Dealers will show our survey aircraft on the counter, level and complete, and want to see the aircraft rather than what holds it. Design the stand; one goes with each of 200 aircraft a year.

The aircraft weighs up to 2.8 kg, balances about 390 mm behind its nose and spans 1.65 m. Its propeller tips sweep 140 mm round the thrust line when opened. It rests on a foam belly pad with rounded sides. At these stations the pad's half width and depth are: 260: 43.5 and 30 mm; 340: 48 and 28; 420: 48 and 27; 500: 43 and 27; 550: 35 and 23. The sections are superellipses of exponent 2.8. The pad's flat top is 39.5 mm below the thrust line at the nose and drops 2.5 degrees toward the tail.

A camera looks out of a hollow in the pad between stations 378 and 517. Leave that free. It stands indoors, on 3 mm feet.

Clear acrylic hides best, and one sheet keeps it free of joints. It is 5 mm thick, laser-cut flat, and both uprights and both arms are bent up hot round a 5 mm inner radius.

The uprights stand at stations 279 and 540. That puts one on each side of the camera's hollow and of the balance point, so the front one carries about 16 N and the rear about 12. Each is hollowed to the pad's section at its own station, with horns at the sides that keep the aircraft from rolling off. The cradles hold the thrust line level, 188 mm above the table, so an opened propeller clears the table by 48 mm.

The uprights are 150 mm wide, with four feet 56 mm from the middle. Against a wing tip 825 mm out, those alone would resist only about 2 N, so a careless sleeve could tip the stand. That is too little for a counter, and wider feet alone wouldn't cure it, as the aircraft would then roll out of its cradles at much the same force. So the base has a 40 mm wide arm to each side at station 390, cut from the same sheet and bent up 300 mm from the middle, to end 191 mm above the table and 2 mm under the wing's spar, with a fifth and sixth foot glued on 280 mm out. The arms' ends are round, so that a wing comes down on its spar and not on the thin skin behind it. A wing tip then takes about 10 N pressed down or 5 N lifted. The front upright also has a 4 mm slot below its cradle.

The model, in CadQuery:

```python
"""Stand."""

import math
import cadquery as cq

LIFT = 188  # thrust line above the table
PLY = 3
INCIDENCE, BELLY_DROP = 2.5, 34.5
BELLY = cq.Location((0, 0, -BELLY_DROP), (1, 0, 0), -INCIDENCE)
BELLY_PLATE = 2
PAD_TOP = -PLY - BELLY_PLATE
PAD = [(104, 9, 2), (114, 17, 8), (132, 24.5, 16), (160, 31, 24), (200, 37, 29), (260, 43.5, 30), (340, 48, 28),
       (420, 48, 27), (500, 43, 27), (550, 35, 23), (585, 24, 12), (604, 11, 2)]  # station, half width, depth
PAD_FULLNESS = 2.8
STAND_FRONT, STAND_REAR, STAND_HALF, STAND_THICK, STAND_BEND, STAND_HORNS = 279, 540, 75, 5, 5, (-45, -62)
STAND_SLOT, STAND_SLOT_END, FOOT_HIGH = 4, 74, 3
STAND_ARM_Y, STAND_ARM_WIDE, STAND_ARM_HALF, STAND_ARM_TOP = 390, 40, 300, 191  # an arm under each wing's spar keeps the aircraft from tipping
STAND_ARM_ROUND, STAND_ARM_ROOT = 19, 8  # corner radii at the arm's end, which meets the spar first, and at the base


def steps(start, end, count):
    return [start + (end - start) * k / count for k in range(count + 1)]


def blend(rows, at):
    """The values of a table between its rows, on a smooth curve."""
    k = min(max(sum(row[0] <= at for row in rows) - 1, 0), len(rows) - 2)

    def rate(j, i):
        p, q, r = rows[min(max(j, 1), len(rows) - 2) - 1:][:3]
        before, after = (q[i] - p[i]) / (q[0] - p[0]), (r[i] - q[i]) / (r[0] - q[0])
        return before + (after - before) * (2 * rows[j][0] - p[0] - q[0]) / (r[0] - p[0])

    a, b = rows[k], rows[k + 1]
    h = b[0] - a[0]
    t = (at - a[0]) / h
    return [(1 - t) ** 2 * ((1 + 2 * t) * a[i] + t * h * rate(k, i)) + t * t * ((3 - 2 * t) * b[i] + (t - 1) * h * rate(k + 1, i))
            for i in range(1, len(a))]


def belly_z(y):
    return -BELLY_DROP - y * math.tan(math.radians(INCIDENCE))


def pad_run(y):
    """A section of the landing pad, from just above its flat top."""
    wide, deep = blend(PAD, y)
    points = []
    for angle in steps(0, math.pi, 18):
        s, c = math.sin(angle), math.cos(angle)
        reach = (abs(s) ** PAD_FULLNESS + abs(c) ** PAD_FULLNESS) ** (-1 / PAD_FULLNESS)
        points.append(cq.Vector((wide - 0.06 * deep * reach * s) * reach * c, y, 0.5 - (deep + 0.5) * reach * s))
    return points


def cradle(y, top, slotted=False):
    """An upright's front view (x, height above the table), hollowed to the pad at the station where the pad is fullest."""
    station = (BELLY.inverse * cq.Location((0, y, belly_z(y) - 25))).toTuple()[0][1]
    pad = [(BELLY * cq.Location(p + cq.Vector(0, 0, PAD_TOP))).toTuple()[0] for p in pad_run(station)]
    seat = [(p[0], p[2] + LIFT) for p in pad[2:-2]]
    mouth, high = seat[0][0] + 11, top + LIFT
    upright = (
        cq.Workplane("XZ", origin=(0, y, 0))
        .moveTo(-STAND_HALF, 0)
        .lineTo(STAND_HALF, 0)
        .lineTo(STAND_HALF, high)
        .lineTo(mouth, high)
        .lineTo(*seat[0])
        .spline(seat, parameters=list(range(len(seat))))
        .lineTo(-mouth, high)
        .lineTo(-STAND_HALF, high)
        .close()
        .extrude(140, both=True)
        .edges("|Y and >Z")
        .fillet(9)
    )
    if slotted:
        slot = (
            cq.Workplane("XZ", origin=(0, y, high))
            .slot2D(2 * (high - STAND_SLOT_END), STAND_SLOT, 90)
            .extrude(141, both=True)
        )
        upright = upright.cut(slot)
    return upright


low, inner, outer = FOOT_HIGH + STAND_THICK, STAND_BEND, STAND_BEND + STAND_THICK
front, rear = STAND_FRONT + STAND_THICK, STAND_REAR - STAND_THICK

# the base and its two uprights, bent from one sheet
sheet = (
    cq.Workplane("XY", origin=(0, STAND_FRONT, FOOT_HIGH))
    .box(2 * STAND_HALF + 2, STAND_REAR - STAND_FRONT, LIFT - FOOT_HIGH, centered=(True, False, False))
    .edges("|X and <Z")
    .fillet(outer)
)
sheet = sheet.cut(
    cq.Workplane("XY", origin=(0, front, low))
    .box(2 * STAND_HALF + 4, rear - front, LIFT, centered=(True, False, False))
    .edges("|X and <Z")
    .fillet(inner)
)
stand = sheet.intersect(cradle(front, STAND_HORNS[0], slotted=True)).union(
    sheet.intersect(cradle(rear, STAND_HORNS[1]))
)

# the arms, bent up at their ends
tip = STAND_ARM_HALF - STAND_THICK
arms = (
    cq.Workplane("XY", origin=(0, STAND_ARM_Y, FOOT_HIGH))
    .box(2 * STAND_ARM_HALF, STAND_ARM_WIDE, STAND_ARM_TOP - FOOT_HIGH, centered=(True, True, False))
    .edges("|Y and <Z")
    .fillet(outer)
    .edges("|X and >Z")
    .fillet(STAND_ARM_ROUND)
)
arms = arms.cut(
    cq.Workplane("XY", origin=(0, STAND_ARM_Y, low))
    .box(2 * tip, STAND_ARM_WIDE + 2, STAND_ARM_TOP, centered=(True, True, False))
    .edges("|Y and <Z")
    .fillet(inner)
)

result = (
    stand.union(arms)
    .edges("|Z")
    .edges(cq.selectors.BoxSelector(
        (-STAND_HALF - 1, STAND_ARM_Y - STAND_ARM_WIDE, 0),
        (STAND_HALF + 1, STAND_ARM_Y + STAND_ARM_WIDE, LIFT),
    ))
    .fillet(STAND_ARM_ROOT)
)
```
